- Three magnetic sensors in a motor must stand upright on a circuit board and face a spinning magnet ring. This part holds them there.
- Datum: board's top face z = 0, motor axis, middle sensor at 0 degrees.
- Sensors: bodies 1.5 x 4.1 x 3 mm, at -60, 0 and 60 degrees, middles 14.9 mm from the axis. Each has three 0.4 mm legs at 1.27 mm pitch, which go down into the board.
- Ring: 26 mm across, from z = -0.6 to 5.4, turning at 3000 rpm.
- Board: 1.6 mm thick, bore 27 mm, with 2 mm holes at radius 16 mm, at -30 and 30 degrees.
- Room: out to radius 24 mm, where screw heads begin, and up to z = 8. Round -90 degrees, though, a cable socket on the board begins at radius 18.3 mm.
- The legs are soldered after fitting. 20,000 holders a year.

Leads alone would let the sensors lean, and their angle sets the motor's timing. One moulding therefore fixes all three. Glass-filled PBT keeps its size and stands the soldering nearby.

The base is an arc from radius 13.7 to 17.6 mm, 150 degrees long and 1.5 mm thick. It passes the ring with 0.7 mm to spare. It lifts the sensors to between z = 1.5 and 4.5, so their whole height faces the magnet.

Each pocket has a 1.2 mm wall at the back and 1.1 mm walls at the sides and is open toward the ring, so no plastic adds to the sensor's 1.15 mm gap. There is 0.1 mm round the body for glue. The pocket walls stop 0.3 mm below the sensor's top. A slot through the base passes the three legs.

Two tapered pegs, 1.8 mm at the root, drop into the board's holes and are glued. Everything draws straight up or down, so a two-plate mould without slides makes it. With upright sides, the base, the leg slots and the pocket walls could scuff or stick in it, so all of these have 0.5 degrees of draft and draw upward. The pocket's sizes hold at its floor; at the top of its 2.7 mm walls, the draft has taken 0.02 mm off each face.

The model, in build123d:

```python
"""Hall holder. An arc with three pockets that keep the sensors upright and open toward the ring."""

import math
from build123d import *

board_t = 1.6
glue_line = 0.1
hall_angles = (-60, 0, 60)
hall_at = 14.9
hall_size = (1.5, 4.1, 3)
hall_leg_pitch = 1.27
holder_from, holder_to, holder_arc, holder_t, holder_wall = 13.7, 17.6, 75, 1.5, 1.2
holder_peg_r = 16
holder_peg_angles = (-30, 30)
holder_peg_d = 1.8
holder_draft = 0.5  # degrees, on all sides but the pegs', which taper more
UP = (Align.CENTER, Align.CENTER, Align.MIN)
DOWN = (Align.CENTER, Align.CENTER, Align.MAX)


def turned(point, angle):
    """A point of the section, turned about the axis."""
    c, s = math.cos(math.radians(angle)), math.sin(math.radians(angle))
    return (point[0] * c - point[1] * s, point[0] * s + point[1] * c)


holder_pegs = [turned((holder_peg_r, 0), angle) for angle in holder_peg_angles]

thick, wide, high = hall_size
back = hall_at + thick / 2 + glue_line
with BuildPart() as holder:
    with BuildSketch(Plane.XZ.rotated((0, 0, -holder_arc))):
        with Locations(((holder_from + holder_to) / 2, holder_t / 2)):
            Rectangle(holder_to - holder_from, holder_t)
    revolve(axis=Axis.Z, revolution_arc=2 * holder_arc)
    with Locations(*[Rot(Z=angle) for angle in hall_angles]):
        with Locations((back + holder_wall, 0, holder_t)):
            Box(thick + holder_wall + 0.3, wide + 2 * holder_wall, high - 0.3, align=(Align.MAX, Align.CENTER, Align.MIN))
        with Locations((back, 0, holder_t)):
            Box(2 * thick, wide + 2 * glue_line, high, align=(Align.MAX, Align.CENTER, Align.MIN), mode=Mode.SUBTRACT)
        with Locations((hall_at, 0)):
            Box(1, 2 * hall_leg_pitch + 1, holder_t, align=UP, mode=Mode.SUBTRACT)
    # the sides lean for the mould; sizes hold at the pockets' floor
    draft([face for face in holder.faces() if abs(face.normal_at().Z) < 0.01], Plane.XY.offset(holder_t), holder_draft)
    with Locations(*holder_pegs):
        Cone(holder_peg_d / 2 - 0.1, holder_peg_d / 2, board_t, align=DOWN)

result = holder.part
```
